Along the right side of a weeding robot, below its side beam, hangs a screen that keeps low sun out of the cameras' view and carries the main isolator and the charging socket. The beam is 50 mm high; on its outer face, at mid-height, are three M5 threads 310 mm apart. With the middle thread as datum, the isolator sits 284 mm ahead and the socket 344 mm ahead, both 79 mm down. Each needs a 22 mm panel hole; their collars are 44 and 30 mm across. Tools rise under the screen to 155 mm below the threads. A hand may push on the switch with 50 N. Rain, dust and sun; five a year.

A flat sheet is enough, since the beam gives it a straight edge to hang from. I make it 740 mm long, which takes in all three threads and leaves 11 mm beyond the socket's collar. It reaches 139 mm below the threads, 16 mm clear of the rising tools, and 19 mm above them, inside the beam's height.

The material is 2 mm 5052 aluminium. A 50 N push on the isolator acts 54 mm below the beam's edge: 2.7 N m, or 27 MPa if about 150 mm of sheet shares it. The front screw is close to both units and helps there.

Panel holes are 22.3 mm. The lower corners are rounded to 15 mm, as people and leaves brush past them. Laser cutting makes the whole outline, and a black powder coat keeps glare from the cameras.

The part in build123d (millimetres):

```python
"""Switch skirt. The right skirt, which carries the isolator and the charging socket."""

from build123d import *

X, Y, Z = Vector(1, 0, 0), Vector(0, 1, 0), Vector(0, 0, 1)
BEAM_Z = 519
TUBE = 40
FRONT_Y, REAR_Y = 222, 1004  # middles of the two cross frames
SKIN = 2
SIDE_FROM, SIDE_TO = FRONT_Y + TUBE / 2 + SKIN, REAR_Y + TUBE / 2
SIDE_Y = (SIDE_FROM + SIDE_TO) / 2
STOP_HOLE = 22.3
SKIRT_UNDER, SKIRT_TOP, SKIRT_L, SKIRT_SCREWS = 380, 538, 740, (-310, 0, 310)
ISOLATOR_AT, CHARGE_AT = (350, 440), (290, 440)  # y and z on the right skirt, out of the robot's path
CLEAR = {3: 3.4, 4: 4.5, 5: 5.5, 6: 6.6, 8: 9, 10: 11, 12: 13.5, 16: 17}
UP = (Align.CENTER, Align.CENTER, Align.MIN)


def at(point, way=Z, across=None):
    """A place whose z points that way, and whose x across."""
    return Plane(Vector(point), x_dir=across or (Y if abs(Vector(way).X) > 0.9 else X), z_dir=way).location


def holes(points, way, d, depth, sunk=0):
    """Holes that start at the points and run that way; sunk: countersunk for that ISO 10642 screw."""
    with Locations(*[at(p, way) for p in points]):
        Cylinder(d / 2, depth, align=UP, mode=Mode.SUBTRACT)
        if sunk:
            Cone(1.12 * sunk, d / 2, 1.12 * sunk - d / 2, align=UP, mode=Mode.SUBTRACT)


def outline(points, plane=Plane.XY, radius=0):
    """A polygon; a third number in a point is that corner's own radius."""
    flat = [p[:2] for p in points]
    turning = sum(a[0] * b[1] - a[1] * b[0] for a, b in zip(flat, flat[1:] + flat[:1]))
    with BuildSketch(plane) as shape:
        Polygon(*(flat if turning > 0 else flat[::-1]), align=None)
        for p in points:
            if r := p[2] if len(p) > 2 else radius:
                fillet(shape.vertices().sort_by_distance((*p[:2], 0))[0], r)
    return shape.sketch


def mirrored(half):
    """The points of a right half, and on round the left."""
    return half + [(-p[0], *p[1:]) for p in half[::-1]]


def skin(points, screws, datum):
    """A flat skin with its screw holes, its origin at the datum."""
    with BuildPart() as sheet:
        extrude(outline([(p[0] - datum[0], p[1] - datum[1], *p[2:]) for p in points], Plane.XZ, radius=2), amount=-SKIN)
        holes([(x - datum[0], 0, z - datum[1]) for x, z in screws], Y, CLEAR[5], SKIN)
    return sheet.part


def make_side_skirt():
    return skin(mirrored([(SKIRT_L / 2, SKIRT_UNDER, 15), (SKIRT_L / 2, SKIRT_TOP)]), [(y, BEAM_Z) for y in SKIRT_SCREWS], (0, BEAM_Z))


with BuildPart() as sheet:
    add(make_side_skirt())
    holes([(y - SIDE_Y, 0, z - BEAM_Z) for y, z in (ISOLATOR_AT, CHARGE_AT)], Y, STOP_HOLE, SKIN)

result = sheet.part
```
